A flat cover closes the front of a drone's battery bay. Its inner face needs a pad that centres it in the opening and lets the crew feel at once if the batteries aren't locked.

- The opening is 176 mm wide and 151 high, with corners of 3 mm at most. Datum: its centre, on the cover's inner face.
- Two battery handles, each 24 wide and 110 high, stand at x = ±46 with their middle at y = -1. They end 5.5 mm from the cover.
- One turning latch holds both batteries. Its finger ribs end 5.2 mm from the cover, centred at x = 0, y = 7. Locked, they cover 42 mm across and 5 high. Unlocked, they stand upright.
- The cover is put on by hand, with gloves, in any weather.
- 80 a year.

A 10 mm pad centres the cover, and two hard blocks set into it warn the crew. The pad reaches 4.8 mm past the ends of the latch's ribs, so they need an opening in it. I cut one slot, 46 mm across and 10 high. Locked ribs drop in. Upright ones are 42 mm tall and don't fit it. Foam alone would give too easily: the two ribs press on only 120 mm², and soft sponge at half its height pushes back with some 50 kPa, so about 6 N would close the cover over unlocked batteries. A gloved hand can miss that. So the pad has two more openings of 40 x 14 mm, centred at x = 0, y = 22.5 and y = -8.5. I ask the cover's designer to fill each with a hard plastic block 10 mm thick, bonded to the cover. Upright ribs then meet a hard stop 4.8 mm before the cover is home. The cover doesn't have these blocks yet, and without them the pad mustn't be used: upright ribs would sink into the empty openings, and nothing would warn the crew.

The outline is 175 x 150 mm, with half a millimetre of play all round, so the pad finds the opening by itself. Its 5 mm corners clear the opening's 3 mm ones.

Two windows of 28 x 116 mm clear the battery handles, which also reach into the pad. A 9 mm web is left between each window and the slot, and 3.5 mm between the slot and each block.

Soft EPDM sponge forgives a crooked start and doesn't rattle or scratch. The pad is laser-cut from sheet in one pass and bonded to the cover.

The part in build123d (millimetres):

```python
"""Cover pad. Centres the cover in the mouth, clear of the handles. Its slot takes the ribs of the shut battery latch. Those of an open one meet the cover's hard blocks, which stand in two more openings and keep the cover off."""

from build123d import *

DECK_T = 1.5
BATTERY_X = 46
DECK_Z = 596  # underside
DECK_TOP = DECK_Z + DECK_T
HANDLE_W = 24
HANDLE_H = 110
DOCK_Z = 680
BAY_MOUTH = (176, 151)
PAD_T = 10
BAR_SIZE = (13, 44)
RIB_STOP, RIB_STOP_PITCH = (40, 14), 31  # hard blocks on the cover, where upright ribs land

with BuildPart() as pad:
    with BuildSketch():
        RectangleRounded(BAY_MOUTH[0] - 1, BAY_MOUTH[1] - 1, 5)
        with GridLocations(2 * BATTERY_X, 0, 2, 1):
            RectangleRounded(HANDLE_W + 4, HANDLE_H + 6, 3, mode=Mode.SUBTRACT)
        with Locations((0, DOCK_Z - DECK_TOP - BAY_MOUTH[1] / 2)):
            SlotOverall(BAR_SIZE[1] + 2, PAD_T, mode=Mode.SUBTRACT)
            with GridLocations(0, RIB_STOP_PITCH, 1, 2):
                Rectangle(*RIB_STOP, mode=Mode.SUBTRACT)
    extrude(amount=PAD_T)

result = pad.part
```
